The load deck stands on four feet, and each foot needs a bolting point on the hull's 3 mm roof. The roof must not be pierced, because the hull is sealed.

Datum: the centre of the foot. The foot is a plate of 72 x 38.1 x 6.35 mm. The deck's post stands on it 13 mm to one side, and the M10 x 20 bolt passes 22 mm to the other side, over a 4 mm washer. Across the foot there is a hatch cover's edge 23 mm away on one side and the hull's outer face 22 mm away on the other.

Each foot carries 1.9 kN at rest and three times that in a shock. The deck comes off for service, so the thread is used again and again. Make 120 a year.

The bolt needs a thread above the roof, so a block is welded on and tapped. It is sawn from 38.1 x 12.7 mm S235 bar, 72 mm long, the same outline as the foot. The shock load of 5.7 kN then spreads over 2,700 mm², about 2 MPa on average.

Height follows from the bolt. Of its 20 mm, washer and foot take 10.35, which leaves 9.65 in the thread, about one diameter. In a 9.5 mm bar the tip would touch the roof before the foot is tight; 12.7 mm leaves 3 mm.

The M10 hole lies 22 mm off centre. The bar's width stays 4 mm clear of the hatch cover and within the hull's side.

The part in CadQuery (millimetres):

```python
"""Deck pad."""

import cadquery as cq

HEAVY_T = 12.7
PAD_W = 38.1
PAD_L = 72
FOOT_SHIFT = 13
FOOT_BOLT = 35


def tapped_bar(length, width, height, thread, holes):
    """A flat bar along x, tapped through."""
    bar = cq.Workplane("XY").box(length, width, height, centered=(True, True, False))
    if holes:
        bar = (
            bar.faces(">Z")
            .workplane(origin=(0, 0, height))
            .pushPoints([(x, 0) for x in holes])
            .hole(thread)
        )
    return bar


def make_deck_pad():
    return tapped_bar(PAD_L, PAD_W, HEAVY_T, 10, [FOOT_BOLT - FOOT_SHIFT])


result = make_deck_pad()
```
